400 chain sheaves a year, please, two for each reach truck mast. A BL544 leaf chain, 15 mm deep and 23 mm over its pins, turns half round the sheave; its two runs are 140 mm apart, centre to centre. Each run pulls 9.7 kN, so the sheave's bearing sees 19.4 kN. It turns slowly, about 12 rpm, and reverses with every lift.

The bearing is a sealed full-complement roller type, 30 x 55 x 34 mm, centred on the chain. From the chain's mid-plane there are 24 mm to the mast's cheek, where a 50 mm collar takes the first 3 mm, and 21 mm to a hose pulley on the other side. A guard hood stands 80.5 mm from the axis. The chain's plate edges bear directly on the sheave, and the bearing must not creep out toward the cheek.

Plate edges press on narrow lines, so the tread needs a hard skin over a tough body. C45 allows that: the sheave is turned from a sawn slug and induction-hardened, then ground in its bearing seat, since hardening can move it.

Half the chain's depth comes off the 70 mm pitch radius, so the tread is 125 mm across. It is 26 mm wide and leaves the pins 1.5 mm a side. The flanges rise 9 mm above the tread and stay 9 mm below the hood, a gap too small for the 15 mm chain to climb through. R1 corners beside the tread avoid a sharp notch in the hardened zone.

The seat is 54.976 mm, a light press on the bearing, and 34 mm long. A 3 mm lip with a 48 mm bore holds the outer ring on the cheek's side and ends 1 mm short of the collar.

The model, in CadQuery:

```python
"""Mast sheave. For BL544 leaf chain, 15 deep and 23 over its pins, whose plates run on a hardened tread. The bearing's seat is drawn at its ground size, with stock at 0; a turned blank needs stock on the seat's radius for grinding."""

import cadquery as cq

SHEAVE_R = 70
SHEAVE_W = 34
CHAIN_H = 15
SHEAVE_LIP = 3
BEARING_5006 = (30, 55, 34)  # full complement of rollers: about 65 kN static, against the 19.4 of a laden mast chain
SHEAVE_FIT, TREAD_CORNER = 0.024, 1  # a sheave's interference on that bearing, and the radius beside its tread

pitch_radius = SHEAVE_R
stock = 0

tread, w, seat = pitch_radius - CHAIN_H / 2, SHEAVE_W / 2, (BEARING_5006[1] - SHEAVE_FIT) / 2 - stock
back = -w - SHEAVE_LIP

result = (
    cq.Workplane("XZ")
    .moveTo(24, back)
    .lineTo(tread + 9, back)
    .lineTo(tread + 9, 4 - w)
    .lineTo(tread + TREAD_CORNER, 4 - w)
    .tangentArcPoint((-TREAD_CORNER, TREAD_CORNER))
    .lineTo(tread, w - 4 - TREAD_CORNER)
    .tangentArcPoint((TREAD_CORNER, TREAD_CORNER))
    .lineTo(tread + 9, w - 4)
    .lineTo(tread + 9, w)
    .lineTo(seat + 1 + stock, w)
    .lineTo(seat, w - 1 - stock)
    .lineTo(seat, -w)
    .lineTo(24, -w)
    .close()
    .revolve(360, (0, 0, 0), (0, 1, 0))
)
```
